Nurses push a 60 kg cart with this part, with one hand or two, and steer it from either side.

It mounts on the two rear flanges of a bracket: vertical, flat, 106 mm over both, with two M6 threads 64 mm apart on one level. Take the point midway between them as datum. The shelf's underside is 70 mm above it and overhangs the face by 64 mm. In front of the face, the column and what hangs on it reach up to 88 mm to each side.

Design load: 500 N forward, shared by two hands, with the cart's base held. Expect disinfectant several times a day. 250 carts a year, one each.

The part must offer a grip at the back and at both sides, so it is a U of round tube: a crossbar behind the bracket, and two ends that point forward beside the bracket. Over its outsides it is 302 mm wide, which leaves room for knuckles. Two bends of 45 mm radius make it.

I take steel tube of 22 × 2 mm, powder coated. With 250 N at each side grip, the moment at the screws is 250 × 108 mm = 27 N m. The screw holes weaken the tube just there, and the stress is about 95 MPa, well below the steel's 235 MPa.

Tightening M6 screws across a thin tube would flatten it. The rear wall therefore has 10.5 mm holes for spacers that stand on the far wall, where the holes are only 6.6 mm, so the screws clamp that wall alone. Up to 0.1 mm of powder coat on each side leaves 10.3 mm for a 10 mm spacer; 10.2 mm holes would leave 10.0 mm, and no play.

A 3 mm saddle washer at each screw seats the round tube on the flat flange, and push-in plugs close the tube's ends.

CAD program (CadQuery, mm):

```python
"""Handle. The origin is on the crossbar's axis, midway between the screws: 14 mm behind the brief's datum (3 mm saddle washer, 11 mm tube radius). Y points back, Z up."""

import cadquery as cq

CLEAR = {3: 3.4, 4: 4.5, 5: 5.5, 6: 6.6, 8: 9, 12: 13}
SIDES = (1, -1)

HANDLE_D, HANDLE_WALL, HANDLE_X, HANDLE_BEND, HANDLE_END = 22, 2, 140, 45, 38
HANDLE_SCREW_X = 32
HANDLE_SPACER = (10, 20)

HANDLE_TIP = -HANDLE_BEND - HANDLE_END
HANDLE_HOLES = [(s * HANDLE_SCREW_X, 0) for s in SIDES]
SPACER_HOLE_D = HANDLE_SPACER[0] + 0.5  # powder coat takes up to 0.2 of the play

path = (
    cq.Workplane("XY")
    .moveTo(-HANDLE_X, HANDLE_TIP)
    .lineTo(-HANDLE_X, -HANDLE_BEND)
    .tangentArcPoint((-HANDLE_X + HANDLE_BEND, 0), relative=False)
    .lineTo(HANDLE_X - HANDLE_BEND, 0)
    .tangentArcPoint((HANDLE_X, -HANDLE_BEND), relative=False)
    .lineTo(HANDLE_X, HANDLE_TIP)
)

handle = (
    cq.Workplane("XZ", origin=(-HANDLE_X, HANDLE_TIP, 0))
    .circle(HANDLE_D / 2)
    .circle(HANDLE_D / 2 - HANDLE_WALL)
    .sweep(path)
)

# screw holes through both walls
screw_holes = (
    cq.Workplane("XZ")
    .pushPoints(HANDLE_HOLES)
    .circle(CLEAR[6] / 2)
    .extrude(HANDLE_D, both=True)
)

# spacer holes through the back wall only
spacer_holes = (
    cq.Workplane("XZ", origin=(0, HANDLE_D / 2 - 2 * HANDLE_WALL, 0))
    .pushPoints(HANDLE_HOLES)
    .circle(SPACER_HOLE_D / 2)
    .extrude(-HANDLE_D / 2)
)

result = handle.cut(screw_holes).cut(spacer_holes)
```
